- Turned by a hand lever, it pushes out either of two pistons to lock a tool holder, and must stay locked when released.
- Datum: floor of its housing bore (z = 0), 34 H7, 45 deep.
- Pistons: 90° apart at z = 16.5, flat 11 mm faces on 15.8 mm heads. Faces 14.65 from the axis at rest, pushed to at least 16.7; both within 15.1 when the lever points midway between the opposite sides.
- Piston load up to 7.3 kN.
- A fixed 23 mm sleeve runs through. Its 25.4 mm head starts at z = 61.25 and ends at 65.4 under a 31 mm nut flange; neither may clamp the cam.
- Lever: 11.98 rod with an M8 end 8 long, rising 15°, shoulder 20.5 from the axis at z = 55; 29 N m of bending.
- Above the bore, stay within 27 mm of the axis and cover the bore.
- 3,000 a year.

The pistons need a little over 2 mm of travel, so an eccentric track does it: 31.5 across and 1.1 off centre toward the lever, moving their faces from 14.65 to 16.85. It cannot run back while friction exceeds 1.1 / (15.75 + 17) = 0.034. The lobe stays inside the 33.96 journals, so the cam drops straight into its bore.

The track is 17 wide to clear the piston heads. At 7.3 kN the line contact sees about 1,250 MPa, so the shank of this toughened 42CrMo4 part is induction hardened and ground, with reliefs for the wheel.

The 23.5 bore clears the sleeve and leaves 2.5 of wall in the heel's reliefs, the weak spot. A recess 4 deep puts 0.25 of play under the sleeve's head.

The 52 mm hub covers the bore. Its cone stands square to the lever, whose rod sits 4 deep in a 12 mm socket, so bending does not fall on the M8 thread alone. The part is turned from bar, the track in offset jaws.

CAD program (OpenSCAD, mm):

```openscad
// Cam.

$fn = 96;

EDGE = 0.5;
BODY_H = 57;
BORE_D = 34;
FLOOR = 12;
PISTON_Z = BODY_H / 2;
HUB_D = 52;
HUB_H = 18.5;
HUB_GAP = 1.5;
SKIRT_H = 3.5;
HUB_ROUND = 1.5;
RISE = 15;  // of the lever, square to the hub's cone
HUB_Z = BODY_H - FLOOR + HUB_GAP;
CAM_H = HUB_Z + HUB_H;
HUB_TOP_D = HUB_D - 2 * (HUB_H - SKIRT_H) * tan(RISE);
JOURNAL_D = BORE_D - 0.04;
// grinding reliefs, and the radius of their corners
UNDERCUT_W = 2;
UNDERCUT_DEPTH = 0.4;
UNDERCUT_R = 0.5;
// self-locking eccentric
TRACK_D = 31.5;
TRACK_W = 17;
THROW = 1.1;
TRACK_Z = PISTON_Z - FLOOR - TRACK_W / 2;
TRACK_AT = [THROW, 0, 0];
CAM_BORE = 23.5;
RECESS_D = 26;
RECESS_DEPTH = 4;
// holds the lever's plain rod ahead of its thread, depths
SOCKET_D = 12;
SOCKET_DEPTH = 4;
SOCKET_TAP = 12;
SOCKET_AT = [24.4, 0, HUB_Z + 9.5];  // mouth of the lever's seat
LEVER_M = 8;

r = JOURNAL_D / 2;
eps = 0.1;

// Relief with rounded corners, its lower inner corner at the origin
module undercut() {
    hull()
        for (x = [UNDERCUT_R, r - UNDERCUT_R], y = [UNDERCUT_R, UNDERCUT_W - UNDERCUT_R])
            translate([x, y])
                circle(r = UNDERCUT_R, $fn = 32);
}

module section() {
    round_x = HUB_TOP_D / 2 - HUB_ROUND * tan((90 - RISE) / 2);
    round_z = CAM_H - HUB_ROUND;
    difference() {
        polygon(concat(
            [[0, 0], [r - EDGE, 0], [r, EDGE], [r, HUB_Z], [HUB_D / 2, HUB_Z], [HUB_D / 2, HUB_Z + SKIRT_H]],
            [for (i = [0:10])
                let (a = RISE + i * (90 - RISE) / 10)
                [round_x + HUB_ROUND * cos(a), round_z + HUB_ROUND * sin(a)]],
            [[0, CAM_H]]
        ));
        translate([r - UNDERCUT_DEPTH, HUB_Z - UNDERCUT_W])
            undercut();
    }
}

module track() {
    translate(TRACK_AT)
        rotate_extrude()
            translate([TRACK_D / 2, TRACK_Z]) {
                square([r, TRACK_W]);
                for (z = [0, TRACK_W - UNDERCUT_W])
                    translate([-UNDERCUT_DEPTH, z])
                        undercut();
            }
}

module bore() {
    translate([0, 0, -eps])
        cylinder(d = CAM_BORE, h = CAM_H + 2 * eps);
    translate([0, 0, CAM_H - RECESS_DEPTH])
        cylinder(d = RECESS_D, h = RECESS_DEPTH + eps);
}

module socket() {
    translate(SOCKET_AT)
        rotate([0, 90 - RISE, 0]) {
            translate([0, 0, -SOCKET_DEPTH])
                cylinder(d = SOCKET_D, h = SOCKET_DEPTH + 1);
            translate([0, 0, -SOCKET_DEPTH - SOCKET_TAP])
                cylinder(d = LEVER_M, h = SOCKET_DEPTH + SOCKET_TAP);
        }
}

module cam() {
    difference() {
        rotate_extrude()
            section();
        track();
        bore();
        socket();
    }
}

cam();
```
